Just above the knee, an exoskeleton pushes on the wearer's thigh through a metal half-cuff. Something soft has to lie between them, the same on left and right legs if possible. Measure along the thigh's surface from the middle of its outer side, rearward positive.

- The thigh is about 500 mm round.
- Inside of the metal: two half-rounds of 79 mm radius joined by 24 mm flats.
- The metal runs from −122 to 142. It is 66 mm high at the outer side and 58 mm at its ends, equal above and below the middle.
- A hexagon key must reach screws that can stand anywhere from −32 to 8 at mid-height.
- Eight round heads, up to 8 mm wide and 2.4 mm high, stand on the inside of the metal: at −7 and 7, 10 mm above and below the middle; at −91, 15 mm above and below; at 130, 9 mm above and below.
- Push on the thigh: up to 180 N, mostly on a band 100 mm wide.
- Sweat and disinfectant; changed between wearers.
- 200 a year.

Skin must never meet the metal's edge, so the pad stands 4 mm past it all round. That makes it 272 mm long, 74 mm high at the outer side and 66 at the ends, with soft 20 mm corners.

The foam is 6 mm thick, which leaves 507 mm round the thigh. A push of 180 N on 100 by 66 mm is 27 kPa, spread by the foam instead of felt as a hard line.

Under a plain pad, the eight heads inside the metal would squeeze the foam from 6 to 3.6 mm and make hard spots, two of them close to the middle of the thigh's back. So the face toward the metal has a blind recess for each head, 9 mm wide and 2.5 mm deep, routed while the foam is flat; 3.5 mm of foam stays over each.

It is cut flat by laser and set over a form, so it keeps the cuff's curve without wrinkling inside. The 272 mm lies on the thigh's face; the flat blank follows the middle of the foam, where the bends have a radius of 76 mm instead of 73, and is 24 + 248 × 76/73 = 282 mm long. Beyond 12 mm either side of zero, every length along it grows in that ratio: the recesses for the heads at −91 and 130 are routed at −94 and 135. Cut to 272 mm, it would end short of the metal. The outline is the same above and below its middle, and so are the recesses. Turned over, one shape therefore fits the other leg, and a single spare serves both. A slot 6 mm wide, with 7 mm round ends, lets the key through while the pad is in place.

CAD program (build123d, mm):

```python
"""Lower cuff pad, as on the left leg. Origin in the middle of the thigh at the pad's mid-height: X outward, Y rearward, Z up. The brief's zero, the middle of the thigh's outer side, is at X = 73."""

import functools
import math
from bisect import bisect
from dataclasses import dataclass
from itertools import accumulate
from build123d import *

def pairs(xs, y):
    """A point on each side of the middle at every x."""
    return [(x, s * y) for x in xs for s in (1, -1)]


def polar(r, angles):
    return [(r * math.cos(math.radians(a)), r * math.sin(math.radians(a))) for a in angles]


CLEAR = {3: 3.4, 4: 4.5, 5: 5.5, 6: 6.6, 8: 9}
CUFF_PITCH = 20
PAD_T = 6
SHELL_T = 3
WEBBING_T = 1.5
STRAP_HALF = 19
PAD_MARGIN = 4
CUFFS, CUFF_FLAT = {"upper": (81, -72, 2, 20), "lower": (73, -62, 0, 4), "shin": (56, -58, -14, 10)}, 24
CUFF_ROWS = {"upper": [(-98, -33, 24), (-14, -29, 50), (14, -29, 50), (100, -33, 26)],
             "lower": [(-86, -29, 29), (-14, -33, 33), (14, -33, 33), (102, -29, 29)],
             "shin": [(-166, -30, 52), (-135, -74, 52), (-95, -80, 52), (-55, -74, 48), (-16, -32, 34), (52, -32, 28)]}
CUFF_TRAVEL = 10
CUFF_OFFSET = 12
SHELL_SCREWS = pairs((-10, 10), 7)
KEY_SLOT = 6
BAR_D = 3
BUCKLE_REACH = 24
BAR_RISE, TAIL_RISE, TAIL_BEND = WEBBING_T + BAR_D / 2, 2 * WEBBING_T + 0.1, 2
BUCKLE_RIVETS = (-15, 15)
STRAP_RIVETS = (-9, 9)
RIVET_HOLE = 4.2
HEAD_RECESS = (9, 2.5)  # diameter and depth


def course(corners, closed=False):
    """Straights and bends through corners (x, y) or (x, y, radius); each is (start, heading, length, turn)."""
    points, spans, ends = [Vector(c[0], c[1]) for c in corners], [], []
    for k, (corner, point) in enumerate(zip(corners, points)):
        if len(corner) == 2:
            ends.append((point, point, 0, 0))
            continue
        come, go = (point - points[k - 1]).normalized(), (points[(k + 1) % len(points)] - point).normalized()
        turn = math.atan2(come.cross(go).Z, come.dot(go))
        back = corner[2] * math.tan(abs(turn) / 2)
        ends.append((point - come * back, point + go * back, corner[2] * abs(turn), turn))
    for k in range(len(points) - (not closed)):
        after = (k + 1) % len(points)
        heading = math.atan2(points[after].Y - points[k].Y, points[after].X - points[k].X)
        spans += [(ends[k][1], heading, (ends[after][0] - ends[k][1]).length, 0), (ends[after][0], heading, *ends[after][2:])]
    return [span for span in spans if span[2] > 1e-6]


def along(span, s):
    """Point and heading at s along a straight or bend."""
    start, heading, length, turn = span
    turned_by = turn * s / length
    chord = 2 * length / turn * math.sin(turned_by / 2) if turn else s
    return start + Vector(math.cos(heading + turned_by / 2), math.sin(heading + turned_by / 2)) * chord, heading + turned_by


def length_of(spans):
    return sum(span[2] for span in spans)


def edge_of(span):
    start, middle, end = (along(span, f * span[2])[0] for f in (0, 0.5, 1))
    return Edge.make_three_point_arc(start, middle, end) if span[3] else Edge.make_line(start, end)


def pad(sketch, z0, z1, on=Plane.XY, mode=Mode.ADD):
    extrude(on.offset(z0) * sketch, z1 - z0, dir=on.z_dir, mode=mode)


def blend(rows, x):
    """The columns of the rows at x, on curves that pass through them and never overshoot."""
    rates = [[(v - u) / (b[0] - a[0]) for u, v in zip(a[1:], b[1:])] for a, b in zip(rows, rows[1:])]
    slopes = [rates[0], *([2 * p * q / (p + q) if p * q > 0 else 0 for p, q in zip(a, b)] for a, b in zip(rates, rates[1:])), rates[-1]]
    k = min(max(bisect([row[0] for row in rows], x) - 1, 0), len(rows) - 2)
    h = rows[k + 1][0] - rows[k][0]
    t = (x - rows[k][0]) / h
    return [(1 + 2 * t) * (1 - t) ** 2 * a + t * (1 - t) ** 2 * h * p + t * t * (3 - 2 * t) * b + t * t * (t - 1) * h * q
            for a, b, p, q in zip(rows[k][1:], rows[k + 1][1:], slopes[k], slopes[k + 1])]


def oval(radius):
    """A course round a limb, from the middle of its outer flat."""
    deep = radius + CUFF_FLAT / 2
    return course([(radius, 0), (radius, deep, radius), (-radius, deep, radius), (-radius, -deep, radius), (radius, -deep, radius), (radius, 0)])


def stretch(spans, first, last, offset=0.0):
    """A course from first to last, so far outside it; it runs backward if last comes before first."""
    way, start, part = 1 if last > first else -1, -length_of(spans), []
    for span in spans * 2:
        a, b = max(start, min(first, last)), min(start + span[2], max(first, last))
        if b - a > 1e-6:
            (point, heading), turn = along(span, (a if way > 0 else b) - start), span[3] * (b - a) / span[2]
            part.append((point + Vector(math.sin(heading), -math.cos(heading)) * offset, heading + math.pi * (way < 0), b - a + turn * offset, way * turn))
        start += span[2]
    return part[::way]


def loop_turns(straight):
    """Lengths and turns of webbing that runs straight on to a bar, round it, and back down onto itself."""
    rise, apart = TAIL_RISE + TAIL_BEND - BAR_RISE, BAR_RISE + TAIL_BEND
    slope = math.sqrt(straight ** 2 + rise ** 2 - apart ** 2)
    dip = math.atan2(apart, slope) - math.atan2(rise, straight)
    return [(straight, 0), (BAR_RISE * (math.pi + dip), -math.pi - dip), (slope, 0), (TAIL_BEND * dip, dip)]


def carried_on(spans, turns):
    for length, turn in turns:
        spans = [*spans, (*along(spans[-1], spans[-1][2]), length, turn)]
    return spans


@dataclass
class Band:
    """Sheet that is cut flat and laid along a course, so far outside it. Rows: distance along the course, lower edge, upper edge."""

    spans: list
    offset: float
    thickness: float
    rows: list
    corner: float = 0
    holes: tuple = ()  # along, across, diameter
    slots: tuple = ()  # from, to, across, width

    def plane(self, s, v=0.0, layer=1.0):
        """Tangent to the band at s: X along it, Z outward; layer 0 is its inner face, 1 its outer."""
        starts = [0, *accumulate(span[2] for span in self.spans)]
        s = s if 0 <= s <= starts[-1] + 1e-6 else s % starts[-1]
        k = min(bisect(starts, s), len(self.spans)) - 1
        point, heading = along(self.spans[k], s - starts[k])
        out = Vector(math.sin(heading), -math.cos(heading))
        return Plane(point + out * (self.offset + layer * self.thickness) + Vector(0, 0, v), (math.cos(heading), math.sin(heading), 0), out)

    def edges(self):
        """Rows at close steps, with the corners rounded."""
        first, last, r = self.rows[0][0], self.rows[-1][0], self.corner
        count = max(round((last - first - 2 * r) / 6), 4)
        ends = [(r - c, r - s) for c, s in polar(r, (0, 18, 36, 54, 72))] if r else []
        steps = [*((first + d, cut) for d, cut in ends), *((first + r + (last - first - 2 * r) * k / count, 0) for k in range(count + 1)), *((last - d, cut) for d, cut in ends[::-1])]
        return [(s, blend(self.rows, s)[0] + cut, blend(self.rows, s)[1] - cut) for s, cut in steps]

    def run(self):
        """How far each of those rows lies along the longer edge."""
        rows = self.edges()
        return [0, *accumulate(max(math.dist((a[0], a[i]), (b[0], b[i])) for i in (1, 2)) for a, b in zip(rows, rows[1:]))]


def lay(band):
    """Adds a band: ruled between its four long edges."""
    rows, run = band.edges(), band.run()
    lines = [[band.plane(row[0], row[edge], layer).origin for row in rows] for edge, layer in ((1, 0), (1, 1), (2, 1), (2, 0))]
    rails = [Edge.make_spline(line, parameters=run) for line in lines]
    faces = [Face.make_surface_from_curves(rails[k - 1], rails[k]) for k in range(4)] + [Face(Wire.make_polygon([line[k] for line in lines])) for k in (0, -1)]
    add(Solid(Shell(faces)).fix())


def lay_strip(band, mode=Mode.ADD):
    """Adds a band with straight edges."""
    (first, low, high), (last, _, _) = band.rows
    with BuildSketch() as section:
        with BuildLine():
            add([edge_of(span) for layer in (0, band.thickness) for span in stretch(band.spans, first, last, band.offset + layer)])
            for s in (first, last):
                Line(*(band.plane(s, 0, layer).origin for layer in (0, 1)))
        make_face()
    pad(section.sketch, low, high, mode=mode)


def webbing(spans, first, last, offset, half, loop, first_loop=None, rivets=()):
    """A strap that is turned back round a bar at its last end, or at both. A loop: the straight up to the bar, and the tail that lies back on the strap."""
    over = offset + TAIL_RISE
    run = carried_on(stretch(spans, first, last, offset), loop_turns(loop[0])) + stretch(spans, last, last - loop[1], over)
    if first_loop:
        run = carried_on(stretch(spans, first + first_loop[1], first, over), loop_turns(first_loop[0])[::-1]) + run
    rivet_holes = [(length_of(stretch(spans, first, s, offset)), v, RIVET_HOLE) for s, v in rivets]
    return Band(run, 0, WEBBING_T, [(0, -half, half), (length_of(run), -half, half)], holes=rivet_holes)


def run_up(radius, offset, seat, reach=BUCKLE_REACH):
    """A bar lies so far ahead of a seat, which is so far outside the course. Gives how far from the seat a strap leaves the bend, and its straight to the bar."""
    high, low = radius + seat + BAR_RISE, radius + offset + BAR_RISE
    straight = math.sqrt(high ** 2 + reach ** 2 - low ** 2)
    return radius * (math.atan(reach / high) + math.atan(straight / low)), straight


def widened(rows, by):
    """A band's rows with a margin all round."""
    return [(s + by * ((k == len(rows) - 1) - (k == 0)), low - by, high + by) for k, (s, low, high) in enumerate(rows)]


@functools.cache
def cuff_bands(kind):
    """Pad, shell and strap of a cuff, and where along the shell the strap's and the buckle's rivets sit."""
    radius, buckle_angle, level, _ = CUFFS[kind]
    spans, outside = oval(radius), PAD_T + SHELL_T
    *rows, (buckle,) = [(math.copysign(CUFF_FLAT / 2, a) + radius * math.radians(a), *edges) for a, *edges in [*CUFF_ROWS[kind], (buckle_angle,)]]
    anchor, (before, straight) = rows[-1][0] - 12, run_up(radius, outside, outside)
    # A hexagon key reaches the bracket's screws through a slot in pad and shell
    ends = [s * (CUFF_PITCH / 2 + CUFF_TRAVEL) - CUFF_OFFSET for s in (-1, 1)]
    slot, slot_ends = [(*ends, level, KEY_SLOT)], [(s, level, KEY_SLOT + 1) for s in ends]
    rivets = [(anchor, v) for v in STRAP_RIVETS]
    fixings = [*((y, level + x, CLEAR[4]) for x, y in SHELL_SCREWS), *((s, v, RIVET_HOLE) for s, v in rivets + [(buckle, v) for v in BUCKLE_RIVETS])]
    return (Band(spans, 0, PAD_T, widened(rows, PAD_MARGIN), 20, slot_ends, slot), Band(spans, PAD_T, SHELL_T, rows, 16, slot_ends + fixings, slot),
            webbing(spans, anchor - 18, length_of(spans) + buckle - before, outside, STRAP_HALF, (straight, 70), rivets=rivets), anchor, buckle)


def sheet_piece(band):
    with BuildPart() as piece:
        if band.corner or len(band.rows) > 2:
            lay(band)
        else:
            lay_strip(band)
        for s, v, d in band.holes:
            with Locations(band.plane(s, v, 0.5).location):
                Cylinder(d / 2, band.thickness + 2, rotation=(0, 0, 45), mode=Mode.SUBTRACT)
        for first, last, v, width in band.slots:
            lay_strip(Band(band.spans, band.offset - 1, band.thickness + 2, [(s, v - width / 2, v + width / 2) for s in (first, last)]), Mode.SUBTRACT)
    return piece.part


@functools.cache
def make_lower_cuff_pad():
    cushion, shell = cuff_bands("lower")[:2]
    d, deep = HEAD_RECESS
    with BuildPart() as piece:
        add(sheet_piece(cushion))
        # The heads of the shell's screws and rivets lie sunk in the face toward the metal
        for s, v, _ in shell.holes[len(cushion.holes):]:
            with Locations(cushion.plane(s, v).location):
                Cylinder(d / 2, 2 * deep, rotation=(0, 0, 45), mode=Mode.SUBTRACT)
    return piece.part


result = make_lower_cuff_pad()
```
